The upper half of a quadcopter's folding arm joins a pivot to a motor 15.4 mm away, and 400,000 are needed a year. From the pivot's axis and the level joint with the arm's lower half: the pivot is a 3 mm post in an 8.8 mm pocket, ceiling at +3.3, under which the arm rises 0.45 as it turns; that ceiling is the underside of an ear 9.2 mm across, with a 10.2 mm ring round it from +4.5; a 4.2 mm spring presses down at +1.7; the motor is 6 mm across, its top at +8.0, and the propeller's 3.6 mm stem starts at +9.5. The lower half, with a 5.1 mm web and 8.3 mm pod, has keys reaching 1.4 mm either side of centre and 0.7 up, a dam just as high that keys into the lead track round the post, 2.48 to 3.37 mm from the pivot's axis, and on the pod's far side a springy loop of 4.45 mm inner radius, 4.1 mm opening and crossbar from +3.0; two 0.45 mm leads pass between the halves, and the motor end may see 20 N sideways or 15 N upward.

With the joint level, this half is an open channel that drops over motor, leads and keys, and it moulds in ABS without side cores.

The drum is 8.6 mm across and tops out at +2.7, which leaves room to rise. A recess in its top seats the spring. The web has 1.1 mm walls, and its 2.9 mm hollow takes keys and leads.

Above the pod a crown holds the motor. Four ribs, 5.95 mm across, grip the 6 mm can, and a ramp leads it in. The four windows between them leave the can open to the rotor's air. The crown's top hole is 3.9 mm, so the 3.6 mm propeller stem can't rub even if it is pushed down.

A solid barb on the pod's far side reaches 4.85 mm radius. The loop must spring out 0.4 mm to pass it, then hooks over its top with 0.1 mm of play. The sides of barb and windows lean 3°, where the mould's halves meet.

The part in CadQuery (millimetres):

```python
"""Arm, the upper half; its cover is the lower half. The pivot's axis is at x = y = 0, and the joint between the halves at z = 14.4."""

import math
import cadquery as cq

ARM = 15.4  # fold pivot to rotor axis
DRAFT = 1
BORE_DRAFT = 0.6
SHUT_DRAFT = 3  # where a mould's halves shut on each other, and on the edges of the windows and the barb that lead into such faces
LEAD_IN = 0.3
INSIDE_R = 0.4
LIFT, END_PLAY = 0.45, 0.15
SPRING_Z = 16.1
DRUM_D = 8.6
DRUM_TOP = 17.1
EAR_D = 9.2
RING_D = 10.2
RING_Z = 18.9
POST_D = 3
RUNNING = 0.2
SLEEVE_D = 4.9
TRACK_D = 6.8
TRACK_TOP = 15.2
ARM_SEAM = 14.4
ARM_WALL = 1.1
WEB_W, WEB_TOP = 5.1, 18.5
POD_D, POD_TOP = 8.3, 19
CROWN_D, CROWN_TOP, SLOT_W = 8.1, 23.5, 3.6  # the slots' width is that at the top; the fingers are thick enough to fill
CROWN_HOLE_D = 3.9  # wider than the propeller's stem, which can't touch it however far it is pushed down
CLIP_BAR = 17.4
BARB_W, BARB_R, BARB_Z, BARB_LAND, CLIP_PLAY = 4.1, 4.85, 15.4, 0.6, 0.1  # its width counts from the seam; the barb is solid with the pod, and the loop springs over it
MOTOR_D = 6
MOTOR_TOP = 22.4
MOTOR_GRIP, MOTOR_END_PLAY = 0.05, 0.1  # across the ribs in the crown, whose thin top ring bears it for good; the motor stands on its seat in the cover, with this play under the crown


def lean(height, angle=DRAFT):
    return abs(height) * math.tan(math.radians(angle))


def turned(profile, x=0):
    """The profile (radius, z) revolved about the upright at x."""
    return cq.Workplane("XZ").polyline([(x + r, z) for r, z in profile]).close().revolve(360, (x, 0), (x, 1))


def peg(d, z0, z1, x=0, taper=DRAFT):
    """A round of diameter d at z0 that narrows by its draft toward z1."""
    return turned([(0, z0), (d / 2, z0), (d / 2 - lean(z1 - z0, taper), z1), (0, z1)], x)


def prism(corners, z0, z1, taper=DRAFT):
    """The outline at z0, drawn toward z1 with draft."""
    return cq.Workplane("XY").workplane(offset=z0).polyline(corners).close().extrude(z1 - z0, taper=taper)


def eased(body, z, radius=INSIDE_R):
    """The body with its edges at height z rounded."""
    return body.edges().filter(lambda e: abs(e.Center().z - z) < 0.01).fillet(radius)


def rect(x0, x1, y0, y1):
    return [(x0, y0), (x1, y0), (x1, y1), (x0, y1)]


def slab(x0, x1, width, z0, z1, taper=DRAFT):
    """A block along x, centred on y = 0."""
    return prism(rect(x0, x1, -width / 2, width / 2), z0, z1, taper)


def around_rotor(body, start=0):
    """Four of the body, spaced evenly about the rotor axis."""
    return (
        cq.Workplane("XY", origin=(ARM, 0, 0))
        .polarArray(0, start, 360, 4)
        .eachpoint(lambda loc: body.val().moved(loc), True)
    )


def barb_strip():
    """What lies between the barb's two sides."""
    return slab(ARM, ARM + 6, BARB_W, ARM_SEAM, POD_TOP, SHUT_DRAFT)


def arm_skin():
    """The arm as seen from above, solid down to its seam."""
    pod, crown = POD_D / 2, CROWN_D / 2
    barb = turned(
        [
            (0, BARB_Z),
            (pod + 0.15, BARB_Z),
            (BARB_R, CLIP_BAR - BARB_LAND),
            (BARB_R, CLIP_BAR - CLIP_PLAY),
            (pod + 0.15, CLIP_BAR - CLIP_PLAY),
            (pod + 0.05, POD_TOP),
            (0, POD_TOP),
        ],
        ARM,
    ).intersect(barb_strip())
    slot = slab(1, 5, SLOT_W, CROWN_TOP, POD_TOP, SHUT_DRAFT).cut(
        peg(MOTOR_D + 0.08, POD_TOP, CROWN_TOP, taper=SHUT_DRAFT)
    )
    skin = (
        slab(0, ARM, WEB_W, ARM_SEAM, WEB_TOP)
        .cut(peg(EAR_D + 0.3, DRUM_TOP, WEB_TOP, taper=-DRAFT))  # clear of ear and ring
        .cut(peg(RING_D + 0.3, RING_Z - LIFT - END_PLAY, WEB_TOP, taper=0))
        .union(peg(DRUM_D, ARM_SEAM, DRUM_TOP))
    )
    skin = (
        skin.edges()
        .filter(lambda e: abs(e.Center().z - DRUM_TOP) < 0.01)
        .sort(lambda e: e.Center().x)[0]
        .chamfer(0.2)
    )
    pod_and_crown = turned(
        [
            (0, ARM_SEAM),
            (pod, ARM_SEAM),
            (pod - lean(POD_TOP - ARM_SEAM), POD_TOP),
            (crown, POD_TOP),
            (crown - 0.07, CROWN_TOP - 0.3),
            (crown - 0.35, CROWN_TOP),
            (0, CROWN_TOP),
        ],
        ARM,
    )
    return (
        skin.union(barb)
        .union(pod_and_crown)
        .cut(around_rotor(slot, 45))
        .cut(eased(peg(DRUM_D - 2 * ARM_WALL, DRUM_TOP, SPRING_Z), SPRING_Z))  # the spring's seat
    )


def lead_track(z):
    """The ring round the sleeve and its way into the web, from the seam to z."""
    return (
        peg(TRACK_D, ARM_SEAM, z)
        .union(slab(0, DRUM_D, WEB_W - 2 * ARM_WALL - 0.02, ARM_SEAM, z))
        .cut(peg(SLEEVE_D, ARM_SEAM, z, taper=-DRAFT))
    )


def web_room(x, z):
    """The hollow of the web from x to the pod, from the seam to z."""
    return eased(slab(x, ARM - POD_D / 2, WEB_W - 2 * ARM_WALL, ARM_SEAM, z), z)


can, crown, bore, foot = MOTOR_D / 2, MOTOR_TOP + MOTOR_END_PLAY, (POST_D + RUNNING) / 2 + 0.03, POD_TOP + 0.4  # the post has grown by its draft
crest = can - MOTOR_GRIP / 2

# one in each finger of the crown, with a ramp for the can
ramp = (
    cq.Workplane("XZ")
    .polyline([(crest, foot + 0.8), (2 * (can + 0.1) - crest, foot - 0.6), (crest, foot - 0.6)])
    .close()
    .extrude(1, both=True)
)
crush_rib = prism(
    [(crest + 0.2, -0.3), (crest, -0.1), (crest, 0.1), (crest + 0.2, 0.3), (crest + 0.5, 0.3), (crest + 0.5, -0.3)],
    crown,
    foot,
    BORE_DRAFT,
).cut(ramp)

post_bore = turned(
    [(0, ARM_SEAM), (bore, ARM_SEAM), (bore, SPRING_Z - 0.15), (bore + 0.15, SPRING_Z), (0, SPRING_Z)]
)
motor_bore = turned(
    [
        (0, ARM_SEAM),
        (can + LEAD_IN, ARM_SEAM),
        (can + 0.1, ARM_SEAM + LEAD_IN),
        (can + 0.03, crown),
        (CROWN_HOLE_D / 2, crown),
        (CROWN_HOLE_D / 2, CROWN_TOP),
        (0, CROWN_TOP),
    ],
    ARM,
)

arm = (
    arm_skin()
    .cut(lead_track(TRACK_TOP))
    .cut(web_room(EAR_D / 2 + ARM_WALL, WEB_TOP - ARM_WALL))
    .cut(post_bore)
    .cut(motor_bore)
    .union(around_rotor(crush_rib))
)

result = arm
```
